This part carries one drive wheel of a 60 kg robot and takes the torque from a hollow gearbox shaft.

Positions along the axis, from the gearbox's mounting face, outward positive:
- Gearbox bore: 15 mm, from −42 to +3, with a keyway for a 5 × 5 × 20 mm key.
- Bearing locknut: M20 × 1, 6 mm thick, at 19 to 25, set with thread locker.
- Bearings: 20 mm bore, at 25 to 37 and 51 to 63, with a loose spacer between them.
- Wheel: inner face at 84, web 8 mm thick, 30 mm centring bore, six M6 screws on a 46 mm circle.

Loads:
- Torque: 21 N m peak, in both directions.
- Tyre: 235 N at 72.5, and 118 N sideways at 100 mm radius.

The wheel must come off without disturbing the bearings. 200 a year.

Torque enters through a 15 mm bore, so that end decides the material. Behind the key seat about 12 mm of full round is left, and 21 N m gives 16 × 21000 / (π × 12³) = 62 MPa of shear. C45 steel takes that without hardening.

At the outer bearing, bending is 235 × 15.5 + 118 × 100 = 15.4 N m. On 20 mm diameter that is 20 MPa.

The diameters step up from the gearbox outward, so bearings, spacer and nut all slide on from one end. A 26 mm shoulder stops the outer bearing, and the M20 × 1 thread lets the nut clamp the whole stack. An 18.4 mm relief lets the nut reach the bearing. Each bearing may be 0.12 mm narrow, which puts the inner one's face at up to 25.24; with a relief that ended at 25, the nut could stop on the end of the 20 mm seat and leave the stack loose. So the relief runs on to 26, 1 mm under the bearing, which leaves the nut 0.76 mm in hand with the narrowest pair.

The wheel sits on a 60 mm flange, 8 mm thick with six tapped holes, and centres on a 29.96 mm spigot, 7 mm long. It comes off with the bearings still clamped.

The axle is turned against a tailstock; then the key seat is milled and the flange tapped.

The model, in CadQuery:

```python
"""Axle."""

import cadquery as cq

ARM_X = 135
HUB_BEARINGS = (25, 51)
WEB_X = 219
WHEEL_PCD = 46
WHEEL_PILOT = 30

FLANGE_FACE = WEB_X - ARM_X
KEY_AT = -22
KEY_L = 20

inner, outer = HUB_BEARINGS
edge = 0.5
pilot_r = (WHEEL_PILOT - 0.04) / 2

# the relief runs on under the inner bearing, so that the nut clamps narrow bearings too
section = [
    (0, -38),
    (14.97 / 2 - edge, -38),
    (14.97 / 2, -38 + edge),
    (14.97 / 2, inner - 9),
    (10 - edge, inner - 9),
    (10, inner - 9 + edge),
    (10, inner - 2),
    (9.2, inner - 2),
    (9.2, inner + 1),
    (10, inner + 1),
    (10, outer + 12),
    (13 - edge, outer + 12),
    (13, outer + 12 + edge),
    (13, FLANGE_FACE - 8),
    (30 - edge, FLANGE_FACE - 8),
    (30, FLANGE_FACE - 8 + edge),
    (30, FLANGE_FACE - edge),
    (30 - edge, FLANGE_FACE),
    (pilot_r, FLANGE_FACE),
    (pilot_r, FLANGE_FACE + 7 - edge),
    (pilot_r - edge, FLANGE_FACE + 7),
    (0, FLANGE_FACE + 7),
]
axle = cq.Workplane("XZ").polyline(section).close().revolve(360, (0, 0), (0, 1))  # M20 x 1 for a KM4 locknut

# DIN 6885 key seat
key_seat = cq.Workplane("XZ", origin=(0, 8, 0)).center(0, KEY_AT).slot2D(KEY_L, 5, 90).extrude(8 - 4.5)

wheel_holes = (
    cq.Workplane("XY", origin=(0, 0, FLANGE_FACE))
    .polarArray(WHEEL_PCD / 2, 0, 360, 6)
    .circle(6 / 2)
    .extrude(-8)
)

result = axle.cut(key_seat).cut(wheel_holes)
```
